A pruner's palm handle needs a soft, bright covering that a wet hand can hold and that can't slide off. Datum: pivot axis, x towards the tail, y towards the palm, z = 0 the mid-plane.

It covers a solid metal arm 9.4 mm wide, centred on z = 0. The arm's outline has corners at (48.8, 35.7), (56.4, 21.5), (74.5, 9.5), (124.2, 6), (154.7, −3.8), (153, −6.8), (140.4, −12.4), (117.8, −4) and (78.3, −2), all rounded. On its palm edge stands a pad where the casting's gate was trimmed, 3.5 mm long and 1.7 mm wide, centred on x = 46.2 and reaching y = 35.2. Its back, at z = −4.7, has two round sockets for the mould's pins, 3.1 mm wide at the mouth and 0.7 mm deep, at (95, 2.5) and (140, −5). The handle's head stays bare. It is 13 mm wide and spreads toward the tail by half a degree a side, to 13.2 mm at the joint's palm end and 13.4 mm at its lower end. The joint runs from (42.4, 35.1) on the palm side to (55.6, 5.8) beneath, and the covering must meet the head flush there.

Fingers pass below: the other handle's near side lies at y = −13 to −18 between x = 66 and 113. The palm presses with up to 300 N around x = 120. Expect sun, sap and rain. 100,000 a year.

I mould the covering straight onto the arm in TPE. That needs no glue, and the arm's bends and its deeper tail hold the skin against a pull.

The wall is 1.5 mm around the arm's edge, which brings the outline flush with the bare head. Over the gate's pad, which stands 0.7 mm proud of the arm's curved edge at its middle and 1 mm at its ends, it thins to about 0.8 and 0.5 mm. The sides start about 1.9 mm thick to match the head's width at the joint. They spread on by half a degree each, to about 15 mm overall at the tail, so the palm has more to bear on and the melt has an easy path along the arm. The tail turns down behind the hand. All outer edges are well rounded.

The melt would push a loose arm sideways in the mould, so two pins hold it from behind. They leave two tapered holes, 3.1 mm wide at the arm and 3.4 mm at the outside, at x = 95 and 140, on the back.

The model, in FreeCAD:

```python
"""Grip."""

import math
import FreeCAD as App
import Part
from FreeCAD import Vector

UPPER = [(6.5, 20, 2.5, 1), (15, 26, 20, 1), (49.5, 37.5, 7, 3.5), (57.5, 22.5, 20, 4.5), (75, 11, 45, 4.5),
         (124.5, 7.5, 150, 4.5), (157, -3, 2.5, 2), (154, -8, 5, 2), (140.5, -14, 7, 2.5), (117.5, -5.5, 100, 3),
         (78, -3.5, 80, 3.5), (37, 13.5, 35, 1.5), (20.5, 6.5, 2.5, 1)]
HALF_W, PALM_FLARE = 6.5, 0.5
EDGE_FORM = [(0, 0), (0.3, 0.06), (0.6, 0.17), (0.82, 0.36), (0.95, 0.66), (1, 1)]  # shares of width and rounding
CORE_DRAFT = 3.5
GATE_W = 3.5
GATE_T = 1.7
UPPER_GATE = (46.2, 35.2)
GRIP_ZONE = [(40, 41, 1), (170, 41, 1), (170, -20, 1), (50, -20, 1), (56, 7.8, 2), (51, 14, 20)]
GRIP_WALL, ARM_W, ARM_ROUNDING = 1.5, 9.4, 0.4  # the grip's sides are thicker, and lead the melt along
GRIP_PINS, GRIP_PIN_D, GRIP_PIN_TIP = [(95, 2.5), (140, -5)], 3, -4  # for the mould's pins
SPRING_AT = (33.5, 4.7)
FLARE_AXIS = (Vector(*SPRING_AT, 0), Vector(0, -1, 0))


def outline(corners, z=0, inset=0, rounding=0):
    """The wire within the corners at height z, drawn in by inset and by a share of each corner's rounding."""
    points, radii = [], []
    for a, b, c in zip(corners[-1:] + corners, corners, corners[1:] + corners[:1]):
        a, at, c = Vector(*a[:2], z), Vector(*b[:2], z), Vector(*c[:2], z)
        into, out = (at - a).normalize(), (c - at).normalize()
        depth = inset + (rounding * b[3] if rounding else 0)
        points.append(at + (into + out).cross(Vector(0, 0, depth / (1 + into.dot(out)))))
        radii.append(max(b[2] + (depth if into.cross(out).z > 0 else -depth), 0.5))
    points, radii = points[::-1], radii[::-1]

    arcs = []  # the start, middle and end of each corner's arc
    for a, b, c, radius in zip(points[-1:] + points, points, points[1:] + points[:1], radii):
        into, out = (b - a).normalize(), (c - b).normalize()
        half_angle = into.getAngle(out) / 2
        reach = radius * math.tan(half_angle)
        middle = b + (out - into).normalize() * (radius / math.cos(half_angle) - radius)
        arcs.append((b - into * reach, middle, b + out * reach))

    edges = []
    last = arcs[-1][2]
    for start, middle, end in arcs:
        edges.append(Part.LineSegment(last, start).toShape())
        edges.append(Part.Arc(start, middle, end).toShape())
        last = end
    return Part.Wire(edges)


def handle_body(corners, flare=0, inset=0, rounding=1, half_w=HALF_W):
    """A handle with rounded edges, parted at Z = 0; its sides spread toward the tail by the angle flare."""
    sections = [
        outline(corners, half_w * height, inset, rounding * share).rotated(*FLARE_AXIS, flare * height)
        for height, share in EDGE_FORM]
    half = Part.makeLoft(sections, True, False, False, 8)  # solid, smooth, open, up to degree 8
    return half.fuse(half.mirror(Vector(0, 0, 0), Vector(0, 0, 1)))


def grip_zone(lap=0):
    return Part.Face(outline(GRIP_ZONE, -2 * HALF_W, inset=-lap)).extrude(Vector(0, 0, 4 * HALF_W))


def grip_pins():
    """The pins that hold the arm in the middle of the grip's mould, by two holes in its back"""
    base_r = GRIP_PIN_D / 2 + HALF_W * math.tan(math.radians(CORE_DRAFT))
    pins = []
    for x, y in GRIP_PINS:
        pin = Part.makeCone(base_r, GRIP_PIN_D / 2, HALF_W, Vector(x, y, GRIP_PIN_TIP - HALF_W))
        tip_edges = [edge for edge in pin.Edges if edge.CenterOfMass.z > GRIP_PIN_TIP - 0.01]
        pins.append(pin.makeFillet(0.5, tip_edges))
    return pins


def grip_core():
    """The upper handle's arm where the grip covers it: solid, so that the grip has no ribs to sink over"""
    # a pad where the gate is trimmed
    pad = Part.makeBox(GATE_W, GRIP_WALL, GATE_T,
                       Vector(UPPER_GATE[0] - GATE_W / 2, UPPER_GATE[1] - GRIP_WALL, -GATE_T / 2))
    arm = handle_body(UPPER, inset=GRIP_WALL, rounding=ARM_ROUNDING, half_w=ARM_W / 2)
    return arm.common(grip_zone(lap=1)).fuse(pad)


result = handle_body(UPPER, PALM_FLARE).common(grip_zone()).cut(grip_core()).cut(grip_pins())
Part.show(result)
```
